- Job: close the top of a ceiling-hung robot's body, round the steel neck it hangs by. Blue, seen from above and from the side.
- Datum: neck axis, heights from the robot's shoulder level.
- Neck: 182 mm in diameter up to 192 mm. The cover goes on from above with the rest of the hood.
- The opening to close has three bulged sides, each an arc of R1,547 whose centre lies 1,409 mm from the axis, 120° apart. The sides pass 138 mm from the axis and the corners lie 247 mm out.
- Under each side runs an 11 mm bonding flange. Its upper face is 162 mm high at the middle of the side and 153 mm at the corners.
- Load: its own weight and a hand in assembly. Dry hall.
- 200 a year.

The bonding flanges drop 9 mm from mid-side to corner, and one shallow dome of 2,400 mm radius meets them all. A flat plate would gape at the corners.

At 200 a year I vacuum form it from 3 mm blue ABS sheet; the colour needs no paint, and the tool is a simple turned shape. The underside is the fitted face, since that is where the glue sits, so the tool gives that side its form.

The router cuts the three arcs and a 184 mm hole, which leaves 1 mm all round the neck. That gap lets the hood come down over the neck and be centred by it. A lip 5 mm wide and 2 mm high runs round the hole and stiffens its edge, which nothing else supports. The cover has no screws or inserts; the glue on the three flanges carries it.

The part in FreeCAD (millimetres):

```python
"""Top cover."""

import math
import FreeCAD as App
import Part
from FreeCAD import Vector

WALL = 3
LONG_EDGE, SHORT_EDGE = (-1138, -444, 1383), (1012, -980, 1547)  # arcs in plan: centre and radius
DOME_TOP, DOME_R, COLLAR_D, LIP_WIDTH, LIP_HEIGHT = 166, 2400, 184, 5, 2


def dome(r):
    """The underside of the top cover."""
    return DOME_TOP - DOME_R + math.sqrt(DOME_R ** 2 - r * r)


def top_trim(height):
    trim = Part.makeCylinder(300, height)
    for (x, y, r), gap in ((SHORT_EDGE, 0), (LONG_EDGE, 0.5)):
        edge = Part.makeCylinder(r - gap, height, Vector(x, y, 0))
        for angle in (0, 120, 240):
            trim = trim.common(edge.rotated(Vector(0, 0, 0), Vector(0, 0, 1), angle))
    return trim.cut(Part.makeCylinder(COLLAR_D / 2, height))


def top_section(lift, floor):
    """The dome with its raised lip, lifted so far off the underside, closed at a floor."""
    lip, reach = COLLAR_D / 2 + LIP_WIDTH + lift / 4, 330
    top = dome(COLLAR_D / 2) + LIP_HEIGHT + lift
    rim = Vector(reach, 0, dome(reach) + lift)
    foot = Vector(lip + 2, 0, dome(lip + 2) + lift)
    lines = Part.makePolygon([
        rim,
        Vector(reach + 2, 0, floor),
        Vector(0, 0, floor),
        Vector(0, 0, top),
        Vector(lip - 2, 0, top),
        foot,
    ])
    arc = Part.Arc(foot, Vector(200, 0, dome(200) + lift), rim).toShape()
    return Part.Face(Part.Wire(lines.Edges + [arc]))


axis = (Vector(0, 0, 0), Vector(0, 0, 1), 360)
outer = top_section(WALL, 130).revolve(*axis)
inner = top_section(0, 120).revolve(*axis)
cover = outer.cut(inner).common(top_trim(200))

result = cover
Part.show(result)
```
